On the frame of a cabinet, a keeper catches a mushroom-shaped lock pin and turns its upward slide into a pull that shuts the door on its seal. It stands in a damp recess 23.5 mm wide, on a floor with holes for tapping screws of 5.5 mm at 32 mm above and below the keeper's middle, 12 mm from the recess's outer edge; the pin comes in 8.1 mm below the middle and stops 8.1 mm above it, and the door's edge reaches to 17 mm in front of the floor. With the door shut, the pin's shank of 6 mm widens in a cone from 14.4 mm in front of the floor to a head of 10 mm at 11 mm, ends at 9.4 mm, and pulls outward with up to 110 N; 1,200 keepers are needed a year.

The pin's head needs room behind the plate it grips, so the keeper is a hat section, 80 mm high over its feet, with a raised face of 45 mm. At 16 mm deep it stays 1 mm behind the door's edge.

The opening does the work. The head enters a hole of 12 mm, whose sides then close to a slot of 6.5 mm and draw the cone through. The last 3.5 mm of travel are parallel, so the seal's push cannot drive the pin back down.

Strength is checked beside the locked pin, 13.4 and 29.6 mm from the legs: 110 x 13.4 x 29.6 / 43 = 1,015 N mm. The slot leaves 11.5 mm of the 18 mm width, or 7.7 mm³ at 2 mm thick, which gives 132 MPa. S355 carries that with a wide margin.

It is laser-cut and folded, tumbled to take the burr off the sliding edges, and zinc-plated against damp.

The model, in OpenSCAD:

```openscad
// Keeper.

$fn = 96;
eps = 0.01;

CLEAR = 6.5;
STATION_SCREW = 32;
SLOT_SPARE = 1;
KEEPER_W = 18;
KEEPER_H = 80;
KEEPER_SPAN = 45;
KEEPER_D = 16;
KEEPER_T = 2;
KEEPER_MOUTH = 12;
KEEPER_SLOT = 6.5;
KEEPER_DWELL = 3.5;
LEVER_SWING = 48;
FINGER_L = 20;
ROD_TRAVEL = 2 * FINGER_L * sin(LEVER_SWING / 2);

foot = -KEEPER_T / 2;
lift = ROD_TRAVEL / 2;

function unit(v) = v / norm(v);
function left(v) = [-v.y, v.x];

// Square bend at b on the way from a to c: radius r on the middle line, drawn e to its left.
function bend(a, b, c, r, e) =
    let (u = unit(b - a), v = unit(c - b), steps = $fn / 4)
    [for (i = [0 : steps])
        let (turn = 90 * i / steps)
        b + r * (v - u) + (r - cross(u, v) * e) * (u * sin(turn) - v * cos(turn))];

// One skin of the sheet, e to the left of its middle line.
function skin(points, r, e) =
    let (n = len(points) - 1)
    [
        points[0] + e * left(unit(points[1] - points[0])),
        for (i = [1 : n - 1]) each bend(points[i - 1], points[i], points[i + 1], r, e),
        points[n] + e * left(unit(points[n] - points[n - 1]))
    ];

function reversed(points) = [for (i = [len(points) - 1 : -1 : 0]) points[i]];

// Middle line of a U of that outside width, from the outside of its back to the tips of its legs.
function channel(width, back, tip, t) =
    let (u = (width - t) / 2, v = back + sign(tip - back) * t / 2)
    [[-u, tip], [-u, v], [u, v], [u, tip]];

function swapped(points) = [for (p = points) [p.y, p.x]];

// Sheet along a middle line in y and z, bent at an inside radius of one thickness, half its length to each side.
module folded(points, t, length) {
    rotate([90, 0, 90])
        linear_extrude(length, center = true)
            polygon(concat(
                skin(points, 1.5 * t, t / 2),
                reversed(skin(points, 1.5 * t, -t / 2))
            ));
}

// Cuts an outline in x and z through the sheet whose rear face is at y.
module through(y) {
    translate([0, y + eps, 0])
        rotate([90, 0, 0])
            linear_extrude(KEEPER_T + 2 * eps)
                children();
}

module upright_slot(length, width) {
    hull()
        for (side = [-1, 1])
            translate([0, side * (length - width) / 2])
                circle(d = width);
}

module keyhole() {
    upright_slot(ROD_TRAVEL + KEEPER_SLOT + 4 * SLOT_SPARE, KEEPER_SLOT);
    translate([0, -lift])
        circle(d = KEEPER_MOUTH);
    polygon([
        [-KEEPER_MOUTH / 2, -lift],
        [KEEPER_MOUTH / 2, -lift],
        [KEEPER_SLOT / 2, lift - KEEPER_DWELL],
        [-KEEPER_SLOT / 2, lift - KEEPER_DWELL]
    ]);
}

module keeper() {
    difference() {
        folded(
            swapped([
                [-KEEPER_H / 2, foot],
                each channel(KEEPER_SPAN, -KEEPER_D, foot, KEEPER_T),
                [KEEPER_H / 2, foot]
            ]),
            KEEPER_T, KEEPER_W
        );
        through(-KEEPER_D + KEEPER_T)
            keyhole();
        through(0)
            for (side = [-1, 1])
                translate([0, side * STATION_SCREW])
                    circle(d = CLEAR);
    }
}

keeper();
```
